- Turns a dial indicator's spindle travel into rotation: one turn for 10.37 mm. Heights from the inner face of the rear jewel.
- Rack: module 0.3, 20°; its pitch line lies 1.77 mm from this part's axis, and its teeth span heights 0.9 to 4.1.
- Jewels: holes 0.7 mm, 0.8 mm thick, inner faces 10.5 mm apart.
- Between heights 5.2 and 6.2 it passes through a 4.5 mm hole in a bridge.
- It carries two brass wheels, bores 2 H7, each 1 mm thick, stacked from height 6.7 to 8.7.
- Normal load under 1 N. A spindle that snaps back puts an estimated 225 N·mm on the wheels' seat.
- The shop hobs module 0.3 but can't finish teeth after hardening.
- 20,000 a year, lightly oiled pivots.

Travel per turn gives the teeth: 10.37/(π × 0.3) = 11. The 1.77 mm to the pitch line is 0.12 mm more than the 1.65 mm pitch radius, a profile shift of 0.4 module, which also keeps 11 teeth free of undercut.

The part is turned from tool steel O1, hobbed, hardened, and ground on its pivots. The teeth run from height 0.6 to 6.7. They cover the rack, pass through the bridge with 0.18 mm to spare, and end as the shoulder for the wheels. The shafts beside them, 1.2 and 2.03 mm, lie under the 2.79 mm root circle, so the hob runs out freely.

The 2.03 mm seat grips both wheels with 0.03 mm of interference; it should hold about 300 N·mm, which needs a test. Pivots of 0.67 mm have coned ends to find the jewels, and the shoulders leave 0.16 mm of end shake.

CAD program (FreeCAD, mm):

```python
"""Rack pinion.

The solid's origin is its lower shoulder, 0.08 mm above the inner face of the rear jewel.
The heights that go into staff() count from 4.3 mm below that face.
"""

from math import acos, cos, degrees, pi, radians, sin, tan
import FreeCAD as App
import Part
from FreeCAD import Vector


def polar(r, angle):
    return Vector(r * cos(radians(angle)), r * sin(radians(angle)), 0)


PLAY = 0.03
PRESS = 0.03
SEAT = 2
MODULE, PRESSURE_ANGLE, SHIFT, BACKLASH = 0.3, 20, 0.4, 0.02  # pinions are shifted out, wheels in
RACK_PINION_TEETH = 11
WHEEL_T = 1
PLATE_Z = 14.8
BRIDGE_T = 1
PILLAR_L = 4.3
LONG_PILLAR_L = 5.2
JEWEL_BORE = 0.7
BRIDGE_Z = PLATE_Z - PILLAR_L - BRIDGE_T
PINION_BRIDGE_Z = BRIDGE_Z - LONG_PILLAR_L - BRIDGE_T
SMALL_Z = 11
LARGE_Z = 12
PIVOT_D = JEWEL_BORE - PLAY
PIVOT_L = 0.75
ARBOR_D = 1.2
END_SHAKE = 0.08
PIVOT_EDGE = 0.15
LEAD_L = 0.2
PIVOT_TIP_D = PIVOT_D - 2 * PIVOT_EDGE
LOW_SHOULDER = PINION_BRIDGE_Z + BRIDGE_T + END_SHAKE


def tip_d(teeth, shift):
    return MODULE * (teeth + 2 + 2 * shift)


def staff(shoulder, z0, z1, seat_top):
    """Corners (diameter, z from the lower shoulder) of an arbor: below its thickest step, and above it."""
    top, seat = PLATE_Z - END_SHAKE, SEAT + PRESS
    below = [
        (PIVOT_TIP_D, shoulder - PIVOT_L),
        (PIVOT_D, shoulder - PIVOT_L + PIVOT_EDGE),
        (PIVOT_D, shoulder),
        (ARBOR_D, shoulder),
        (ARBOR_D, z0),
    ]
    above = [
        (seat, z1),
        (seat, seat_top),
        (SEAT - 0.1, seat_top + LEAD_L),
        (ARBOR_D, seat_top + LEAD_L),
        (ARBOR_D, top),
        (PIVOT_D, top),
        (PIVOT_D, top + PIVOT_L - PIVOT_EDGE),
        (PIVOT_TIP_D, top + PIVOT_L),
    ]
    return [[(size, z - shoulder) for size, z in part] for part in (below, above)]


def gear(teeth, shift, z, length):
    """Involute gear, with a tooth on +x."""
    alpha, step = radians(PRESSURE_ANGLE), 360 / teeth
    base, tip, root = MODULE * teeth / 2 * cos(alpha), tip_d(teeth, shift) / 2, MODULE * (teeth / 2 - 1.25 + shift)
    mid = (root + tip) / 2

    def flank(r, side, middle):
        roll = acos(min(base / r, 1))
        half = (pi / 2 + 2 * shift * tan(alpha) - BACKLASH / MODULE) / teeth + tan(alpha) - alpha - tan(roll) + roll
        return polar(r, middle + side * degrees(half))

    outline = []
    for at in (k * step for k in range(teeth)):
        outline += [
            Part.Arc(flank(root, -1, at), flank(mid, -1, at), flank(tip, -1, at)).toShape(),
            Part.Arc(flank(tip, -1, at), polar(tip, at), flank(tip, 1, at)).toShape(),
            Part.Arc(flank(tip, 1, at), flank(mid, 1, at), flank(root, 1, at)).toShape(),
            Part.Arc(flank(root, 1, at), polar(root, at + step / 2), flank(root, -1, at + step)).toShape(),
        ]
    return Part.Face(Part.Wire(outline)).extrude(Vector(0, 0, length)).translated(Vector(0, 0, z))


def turned(part):
    """Round part with the given corners (diameter, z)."""
    points = [(0, part[0][1]), *((d / 2, z) for d, z in part), (0, part[-1][1]), (0, part[0][1])]
    profile = Part.Face(Part.makePolygon([Vector(x, 0, z) for x, z in points]))
    return profile.revolve(Vector(0, 0, 0), Vector(0, 0, 1), 360)


below, above = staff(LOW_SHOULDER, 4.9, SMALL_Z, LARGE_Z + WHEEL_T)
z0, z1 = below[-1][1], above[0][1]

result = gear(RACK_PINION_TEETH, SHIFT, z0, z1 - z0).fuse(turned(below)).fuse(turned(above)).removeSplitter()
Part.show(result)
```
